- Joins the palm of a prosthetic hand to a bought quick-release wrist. Datum: the plate's lower face and the forearm axis; x to the thumb, y to the back of the hand.
- Below: the wrist's flange, with four M3 screws on a 22 mm circle and a 10.94 mm nose that comes up through the middle with the wires.
- Above, at height 5 mm: two palm supports, each tapped for two M3 screws. Front support at (-6, -9.5) and (14, -9.5), rear one at (-6, 13) and (6, 13).
- Round it: a removable band, 48.2 mm bore and 5 mm high, kept by one M1.6 screw 2.2 mm up.
- Band and plate together trap the lips of a hard cover and a rubber skin. The lips reach down to 3.5 mm; the cover's is 45.2 mm inside, and the rubber's has a 0.85 mm bead at its end.
- Load: 500 N along the forearm. Indoor use, 400 a year.

Nearly every surface here is round, so I turn the plate from 7075 on both faces, then drill and tap it in a jig. It is 5 mm thick, which gives the wrist's M3 screws 4.5 mm of thread.

The four screws to the palm supports are countersunk from below. The wrist's flange then lies flat over them.

The outside is stepped. A 48.1 mm rim centres the band over the lower 3.4 mm. Above it a 45 mm neck leaves room for the two lips. A groove 1 mm high and 0.85 mm deep at the foot of the neck takes the rubber's bead, so the skin can't pull out while the band is on. The band's screw is tapped radially into the rim, clear of the lips. An 11 mm bore passes the socket nose, and a 0.3 mm chamfer on the neck leads the lips on.

CAD program (CadQuery, mm):

```python
"""Wrist plate."""

import cadquery as cq

LEAD_IN = 0.3                          # chamfer at the top of the neck
HAND_BASE, PALM_BASE = 29, 34          # underside and top of the wrist plate
BAND_BORE, LIP_D, LIP_HEIGHT = 48.2, 45.2, 1.5
BEAD = 0.85
BAND_SCREW_Z, BAND_SCREW_TURN = 31.2, 7
COAX_D = 11
PLUG_SCREW_R = 11
FRAME_FEET = [(-6, -9.5), (14, -9.5)]
SPINE_FEET = [(-6, 13), (6, 13)]


def make_wrist_plate():
    rim, neck, step = BAND_BORE / 2 - 0.05, LIP_D / 2 - 0.1, PALM_BASE - LIP_HEIGHT - 0.1
    top = cq.Workplane("XY", origin=(0, 0, PALM_BASE))
    underside = cq.Workplane(cq.Plane((0, 0, HAND_BASE), (1, 0, 0), (0, 0, -1)))
    band_screw = (
        cq.Workplane("XZ", origin=(0, -rim, BAND_SCREW_Z))
        .workplane(offset=-5.2)
        .circle(1.6 / 2)
        .extrude(5.2 + 1)
        .rotate((0, 0, 0), (0, 0, 1), BAND_SCREW_TURN)
    )
    return (
        cq.Workplane("XZ")
        .polyline([(COAX_D / 2, HAND_BASE), (rim, HAND_BASE), (rim, step), (neck - BEAD, step), (neck - BEAD, step + 1), (neck, step + 1),
                   (neck, PALM_BASE - LEAD_IN), (neck - LEAD_IN, PALM_BASE), (COAX_D / 2, PALM_BASE)])
        .close()
        .revolve(360, (0, 0), (0, 1))
        .copyWorkplane(top)
        .polarArray(PLUG_SCREW_R, 0, 360, 4)
        .hole(3)      # pattern of the quick-release wrist
        .copyWorkplane(underside)
        .pushPoints([(x, -y) for x, y in FRAME_FEET + SPINE_FEET])      # y runs backwards seen from below
        .cskHole(3.4, 2 * 1.12 * 3, 90)      # ISO 10642 heads
        .cut(band_screw)
    )


result = make_wrist_plate()
```
